Under the nose of a robot's forearm, a 25 mm shaft slides and turns, and this part closes the opening round it and takes the blow when the shaft's collar reaches its upper end stop. From the machined seat under the nose as datum, the opening is a 50 mm bore, with four M3 threads on a 68 mm circle; a rotating nut, 42 mm across, hangs down through it to 23 mm below the seat. A rubber ring, 42 mm outside and 26 mm inside, is glued to this part's underside, 27 mm below the seat, and the drive can press the collar up on it with 1,050 N; a full-speed crash hits harder. The hall is dry; fingers and tools must be kept from the nut. Yearly need: 300.

The stop load pushes the part up against its seat, so the screws only have to carry its weight. That allows a thin flange, 78 mm across and 2.5 mm thick, with four M3 screws.

It is a cup, turned from 6061-T6. A 50 mm pilot, 5 mm high, centres it in the nose. The inside is 44 mm, 1 mm clear of the turning nut all round, and the floor lies 1 mm below the nut's end.

The outside is 54 mm, which leaves a 5 mm wall and carries the rubber ring out to its rim; at the chamfered hole the ring's innermost 0.9 mm hangs free. The floor is 3 mm thick with a 27 mm hole, 1 mm clear of the shaft all round, so no finger or tool gets in.

With the load about 5 mm inside the wall, the floor bends with 1,050 × 5 / (π × 44) = 38 N mm per mm, or 25 MPa. The full-speed crash is to be tested.

The part in FreeCAD (millimetres):

```python
"""Nose boss. Heights are above the robot's table: the seat under the nose lies at z = 251, this part's underside at z = 224."""

import math
import FreeCAD as App
import Part
from FreeCAD import Vector

CLEAR = {2.5: 2.9, 3: 3.4, 4: 4.5, 5: 5.5, 6: 6.6, 8: 9, 10: 11}  # ISO 273 medium
PLAY = 0.04


def ring(pcd, count, start=0.0):
    return [(pcd / 2 * math.cos(a), pcd / 2 * math.sin(a)) for a in (math.radians(start + 360 * k / count) for k in range(count))]


QUILL_D = 25
NUT_TAIL_D = 42
BOSS_D, BOSS_Z, BOSS_FLANGE, BOSS_SEAT_Z, BOSS_PILOT, BOSS_PCD = 54, 224, (78, 2.5), 251, 50, 68


def corners(profile):
    """The points (r, z) of a profile whose corners may carry a third number, their chamfer."""
    points = []
    for before, point, after in zip(profile[-1:] + profile[:-1], profile, profile[1:] + profile[:1]):
        ways = [tuple((q - p) / math.dist(point[:2], other[:2]) for p, q in zip(point[:2], other)) for other in (before, after)]
        points += [(point[0] + point[2] * r, point[1] + point[2] * z) for r, z in ways] if len(point) > 2 else [point]
    return points


def turned_piece(profile):
    points = [Vector(r, 0, z) for r, z in corners(profile)]
    face = Part.Face(Part.makePolygon(points + points[:1]))
    return face.revolve(Vector(0, 0, 0), Vector(0, 0, 1), 360)


BOSS_PROFILE = [(QUILL_D / 2 + 1, BOSS_Z, 0.4), (BOSS_D / 2, BOSS_Z, 1.5), (BOSS_D / 2, BOSS_SEAT_Z - BOSS_FLANGE[1]), (BOSS_FLANGE[0] / 2, BOSS_SEAT_Z - BOSS_FLANGE[1], 0.4), (BOSS_FLANGE[0] / 2, BOSS_SEAT_Z),
                ((BOSS_PILOT - PLAY) / 2, BOSS_SEAT_Z), ((BOSS_PILOT - PLAY) / 2, BOSS_SEAT_Z + 5, 0.6), (NUT_TAIL_D / 2 + 1, BOSS_SEAT_Z + 5, 0.6), (NUT_TAIL_D / 2 + 1, BOSS_Z + 3), (QUILL_D / 2 + 1, BOSS_Z + 3)]
BOSS_HOLES = [Part.makeCylinder(CLEAR[3] / 2, BOSS_FLANGE[1] + 2, Vector(x, y, BOSS_SEAT_Z - BOSS_FLANGE[1] - 1)) for x, y in ring(BOSS_PCD, 4, 45)]

result = turned_piece(BOSS_PROFILE).cut(BOSS_HOLES)
Part.show(result)
```
